A warehouse robot shows its state with green-white light bars on its nose, two on each side, one above the other and 30 mm apart. Behind each bar, the painted plastic wall has a row of three 9 mm holes at 22 mm spacing, each with an LED in it that ends 0.5 mm below the surface. The wall is flat round the holes, but its top edge slopes down toward the robot's middle, and the rounding of that edge starts about 1 mm from the upper row's inner hole. Design the light-passing cover for one row. It should hide the holes, spread three points into one bar, keep dust out and survive wiping. The two sides of the nose mirror each other, and we'd like a single part number for all 2,000 a year.

The wall is flat where the lights sit, so a flat piece will do. Laser cutting acrylic needs no tool and leaves a clean edge, which is worth more here than a moulded shape. The sheet is opal, as a clear one would show the holes. Over single holes even opal sheet shows three spots and not one bar, because the LEDs end 0.5 mm behind it and stand 22 mm apart. So the wall's designer is asked to join each row of holes into one slot, 53 mm long and 9 mm high, and the lamp's designer to hold the LEDs on a frame 22 mm behind the sheet, as far back as they are apart. If one LED without a lens lights the sheet straight ahead of it with 1, the three together give 1 + 2 × 0.25 = 1.5 at the slot's middle, 2 × 0.64 + 0.09 = 1.37 halfway between two LEDs and 0.92 + 0.17 + 0.03 = 1.12 at the slot's ends. That is one bar, a little softer at its ends.

The bar is a slanted strip, 19 mm high and 98 mm long over its rounded corners. The slot takes up 53 mm of that length, so there is a wide border on which to bond it to the wall, and this border also seals out dust. With the rows where the brief has them, that holds for the lower one only. The inner end of the upper bar runs about 14 mm past the flat and over the wall's rounded top edge, where it can neither bond nor seal. So the wall's designer is also asked to move both rows 25 mm outward, and the lamp's designer to move the LEDs with them. The bars go on with the top of their slant leaning away from the robot's middle. The wall's top edge slopes at 42° there, so the move takes the upper bar 25 × sin 42° = 17 mm away from it, and its inner end lies 17 − 14 = 3 mm inside the flat. At the outer ends, at least 7 mm of flat is left. The height leaves 11 mm of painted wall between the two rows, so they read as separate bars.

The slant has to mirror from left to right. Because the strip is flat and the same on both faces, turning it over gives the other hand, and one part fits all four places. It is 3 mm thick, and its corners have a 5 mm radius so that a cloth doesn't catch on them.

The model, in build123d:

```python
"""Nose lens."""

import math
from functools import cache
from build123d import *

LENS = (100, 19, 3)  # opal acrylic sheet
LENS_RAKE = 6  # the top leans away from the robot's middle; turned over for the other side


def polygon(points):
    """A face through points (u, v), or (u, v, radius) at a rounded corner."""
    face = Face(Wire.make_polygon([(p[0], p[1], 0) for p in points]))
    for p in points:
        if len(p) > 2 and p[2] > 0:
            face = face.fillet_2d(p[2], [face.vertices().sort_by_distance((p[0], p[1], 0))[0]])
    return face if face.normal_at().Z > 0 else -face


def oblong(long, wide, radius=0, at=(0, 0)):
    return [(at[0] + u * long / 2, at[1] + v * wide / 2, radius) for u, v in ((1, -1), (1, 1), (-1, 1), (-1, -1))]


@cache
def make_nose_lens():
    long, high, thick = LENS
    with BuildPart() as lens:
        with BuildSketch():
            add(polygon([(u - math.copysign(LENS_RAKE, v), v, 5) for u, v, _ in oblong(long - LENS_RAKE, high)]))
        extrude(amount=thick / 2, both=True)
    return lens.part


result = make_nose_lens()
```
